At the elbow of a haptic device's arm, one shaft carries the ends of two parallel rods. Its middle is the datum, with z along it. It turns in two 5 mm bore bearings, whose outer faces lie at z = -11 and 5. The rods swing on pins square to the shaft at z = -30 and 30; each pin has an M2.5 end and a 4 mm shoulder that seats 1 mm from the shaft's axis. Beyond z = 5 come a 0.3 mm shim and a 2.5 mm dowel across the shaft, which meets a stop 8 mm from the axis with up to 300 N. Beyond z = -11 a preload spring, 4.5 mm long when fitted, pushes outward with 20 N and must be retained. Each rod pulls or pushes up to 40 N. The joint must turn without play. 450 a year.

The bearings fix the diameter, so the question is whether 5 mm survives its cross holes and groove. In 420 bar, bought tempered to a 600 MPa yield, it carries the loads, with the dowel glued into its hole and not pressed into a smaller one.

At the dowel's hole, z = 6.55, a rod bends the shaft with 40 x 23.5 = 940 N mm, which gives about 96 MPa. The E-clip's groove behind the spring is 4 mm across. If one end carried the whole stop torque of 300 x 7.7 = 2,310 N mm, the groove would see 184 MPa in shear, and the flatted end about 200.

The shaft is 66 mm long and ground to 4.99 mm to slide into the bearings. Beyond the middle 37 mm each end has a flat 1 mm from the axis, on which the pins' shoulders seat square. A 2.9 mm counterbore in the flat clears each pin's neck and leaves 2.3 mm of thread. The dowel's hole is 2.5 mm H7, and the dowel is fixed in it with retaining compound. A press fit in a hole 0.02 mm under size would be too tight. A 2.5 m6 dowel measures 2.502 to 2.508 mm, so it would stretch a 2.48 mm hole by up to 1.1%, while this steel yields at 600 / 200,000 = 0.3%. The 1.25 mm walls beside the hole would yield and could bulge, 0.3 mm from the bearing that the shaft must slide into. In the H7 hole, 2.500 to 2.510 mm, the dowel is at most 0.008 mm tight, which it shares with the walls, or 0.008 mm loose, which the compound fills. Any compound that is squeezed out must be wiped off before the shaft slides into its bearings.

CAD program (build123d, mm):

```python
"""Elbow shaft."""

from build123d import *

ROD_SPACING = 60
SLIP = 0.01
ARM_T = (-3, 5)
HUB_LENGTH = 16
ELBOW_HUB_T = (ARM_T[1] - HUB_LENGTH, ARM_T[1])
CROSS_D, CROSS_LENGTH, CROSS_FLAT, CROSS_ROUND = 5, 66, 1, 37
CROSS_PIN_D = 2.5  # its hole is H7, and the dowel is fixed with retaining compound
CORNER_PIN_D = 2.5
CORNER_RELIEF = (2.9, 1.2)  # a counterbore in the flat clears the pin's neck and the run-out of its thread
HUB_SHIM = (5, 7, 0.3)  # keeps the cross pin off the bearing's outer ring
HUB_SPRING = (6.8, 0.8, 4.5)
HUB_CLIP = (4, 9, 0.7)
BASE = (Align.CENTER, Align.CENTER, Align.MIN)


def section(*points):
    """A half section (radius, z), to be revolved about Z."""
    return Face(Wire.make_polygon([(r, 0, z) for r, z in points]))


def clip_seat(hub):
    """Where the E-clip's groove ends, behind the preload spring."""
    return hub[0] - HUB_SPRING[2]


def cross_pin_at(hub):
    return hub[1] + HUB_SHIM[2] + CROSS_PIN_D / 2


def cross_shaft_section(hub):
    r, end, top = (CROSS_D - SLIP) / 2, CROSS_LENGTH / 2, clip_seat(hub) + 0.05
    foot = top - HUB_CLIP[2] - 0.05
    return [(0, -end), (r - 0.3, -end), (r, 0.3 - end), (r, foot), (HUB_CLIP[0] / 2, foot), (HUB_CLIP[0] / 2, top), (r, top), (r, end - 0.3), (r - 0.3, end), (0, end)]


hub = ELBOW_HUB_T

with BuildPart() as shaft:
    revolve(section(*cross_shaft_section(hub)), Axis.Z)
    with Locations(*((0, CROSS_FLAT, side * (CROSS_ROUND / 2 + 10)) for side in (-1, 1))):
        Box(2 * CROSS_D, CROSS_D, 20, align=(Align.CENTER, Align.MIN, Align.CENTER), mode=Mode.SUBTRACT)
    for z, d in ((-ROD_SPACING / 2, CORNER_PIN_D), (cross_pin_at(hub), CROSS_PIN_D), (ROD_SPACING / 2, CORNER_PIN_D)):
        with Locations(Pos(0, 0, z) * Rot(90, 0, 0)):
            Cylinder(d / 2, 2 * CROSS_D, mode=Mode.SUBTRACT)
    with Locations(*(Pos(0, CROSS_FLAT, side * ROD_SPACING / 2) * Rot(90, 0, 0) for side in (-1, 1))):
        Cylinder(CORNER_RELIEF[0] / 2, CORNER_RELIEF[1], align=BASE, mode=Mode.SUBTRACT)

result = shaft.part
```
